This frame carries the clear pane of a cabinet door and takes its hinges, latches and handle. Sizes count from the middle of its front face. The cabinet's face behind is 312 mm wide and 517 mm high, 17.2 mm back. It reaches from 256.5 mm above the middle to 260.5 mm below, where the cabinet's base juts out under the door, which must clear it. The pane, of acrylic, 304 × 505 × 4 mm, must present its inner face 13.6 mm back, where a gasket on it pushes with about 70 N all round. Hinges on the left and latches on the right each use two M3 screws 16 mm apart, centred 153.5 mm above and below the middle and 6.5 mm back, into nut plates of 26 × 5.5 × 3 mm inside. Handle screws, M4, pass 139.5 mm to the right, 51 mm up and down. Leave as much view as practical. One per cabinet, 1,000 a year.

The frame must stay flat against the gasket and hold fittings on two sides. It is moulded in ABS, which bonds to the pane.

It is 312 × 513 × 14 mm with a 3 mm face and skirt, round a window of 246 × 452 mm. A lip about 2.5 mm thick round the window, and ribs 1.6 mm thick across the border, end 9.6 mm back. The 4 mm pane lies on them with its inner face at 13.6 mm, 0.4 mm under the rim. Cemented there, pane and face bend as one deep section, far stiffer than the open channel alone. It is no closed box against twist: the pane's edge stops 1 mm short of the skirt, and only the ribs bridge that gap.

The skirt has 0.5° of draft, which would tilt the hinges and latches, so four flat seats 36 mm high carry them. Ribs inside form a pocket for each nut plate. The side screw holes need slides in the mould. Bosses under the handle's screws keep the face from being drawn in.

The model, in build123d:

```python
"""Door frame."""

from build123d import *

M3_CLEAR = 3.4
M4_CLEAR = 4.5
FRAME_W = 312
WALL = 3
DRAFT = 0.5
EDGE_R = 2
SIDE_X = FRAME_W / 2
DOOR_H, DOOR_T, PANE_T = 513, 14, 4
DOOR_WINDOW = (246, 452)
PANE_Y = DOOR_T - 0.4
SEAT_H = 36
RIB_T = 1.6
HANDLE_X = 139.5
HANDLE_PITCH = 102
FITTING_PITCH, SCREW_PITCH = 307, 16
DOOR_SCREW_Y = 6.5
PLATE_W, PLATE_H, PLATE_T, PLATE_PLAY = 5.5, 26, 3, 0.3
UP = (Align.CENTER, Align.CENTER, Align.MIN)
DOWN = (Align.CENTER, Align.CENTER, Align.MAX)


def frame_shell(height, depth, seats=()):
    """A moulded face with a drafted skirt, z from the face into the skirt, y downward from the door's middle."""
    middle = (0, (height - DOOR_H) / 2)
    with BuildPart() as shell:
        with BuildSketch(Plane.XY.offset(depth)), Locations(middle):
            RectangleRounded(FRAME_W, height, WALL)
        extrude(amount=-depth, taper=DRAFT)
        fillet(shell.edges().group_by(Axis.Z)[0], EDGE_R)
        with BuildSketch(Plane.XY.offset(depth)), Locations(middle):
            RectangleRounded(FRAME_W - 2 * WALL, height - 2 * WALL, 1.5)
        extrude(amount=WALL - depth, taper=DRAFT, mode=Mode.SUBTRACT)
        fillet(shell.edges().filter_by_position(Axis.Z, WALL - 0.01, WALL + 0.01), WALL / 4)
        for side, z in seats:
            with Locations((side * (SIDE_X - 0.5), 0, depth)), GridLocations(0, FITTING_PITCH, 1, 2):
                Box(1, SEAT_H, depth - EDGE_R, align=DOWN)
            with BuildSketch(Plane.YZ.offset(side * SIDE_X)):
                with Locations((0, z)), GridLocations(FITTING_PITCH, 0, 2, 1), GridLocations(SCREW_PITCH, 0, 2, 1):
                    Circle(M3_CLEAR / 2)
            extrude(amount=WALL + 1, both=True, mode=Mode.SUBTRACT)
            for top, count in ((z + PLATE_W / 2, 2), (z - PLATE_W / 2, 1)):  # the nut plate's pocket: two ends and a ledge
                with BuildSketch(Plane.XY.offset(top)), Locations((side * (SIDE_X - WALL - 1), 0)), GridLocations(0, FITTING_PITCH, 1, 2):
                    with GridLocations(0, PLATE_H + 2 * PLATE_PLAY + RIB_T, 1, count):
                        Rectangle(PLATE_T + 2, RIB_T)
                extrude(amount=WALL - top, taper=-DRAFT)
    return shell.part


DOOR_SEATS = ((-1, DOOR_SCREW_Y), (1, DOOR_SCREW_Y))
HANDLE_HOLES = [(HANDLE_X, s * HANDLE_PITCH / 2) for s in (-1, 1)]

rebate = PANE_Y - PANE_T
width, height = DOOR_WINDOW
with BuildPart() as frame:
    add(frame_shell(DOOR_H, DOOR_T, DOOR_SEATS))
    with BuildSketch(Plane.XY.offset(rebate)):  # lip round the window, bosses under the handle
        RectangleRounded(width + 5, height + 5, 3)
        with Locations(*HANDLE_HOLES):
            Circle(4.2)
    extrude(amount=WALL - rebate, taper=-DRAFT)
    with BuildSketch(Plane.XY.offset(rebate)):  # ribs that back the pane and the nut plates
        with GridLocations((FRAME_W + width) / 2, FITTING_PITCH / 8, 2, 12):
            Rectangle((FRAME_W - width) / 2 - WALL, RIB_T)
        with GridLocations(80, (DOOR_H + height) / 2, 3, 2):
            Rectangle(RIB_T, (DOOR_H - height) / 2 - WALL)
        with GridLocations(FRAME_W - 2 * (WALL + PLATE_T + PLATE_PLAY) - RIB_T, FITTING_PITCH, 2, 2):
            Rectangle(RIB_T, SCREW_PITCH - 6)
    extrude(amount=WALL - rebate, taper=-DRAFT)
    with BuildSketch():
        RectangleRounded(width, height, 1)
    extrude(amount=rebate, taper=DRAFT, mode=Mode.SUBTRACT)
    with Locations(*HANDLE_HOLES):
        Cylinder(M4_CLEAR / 2, rebate, align=UP, mode=Mode.SUBTRACT)

result = frame.part
```
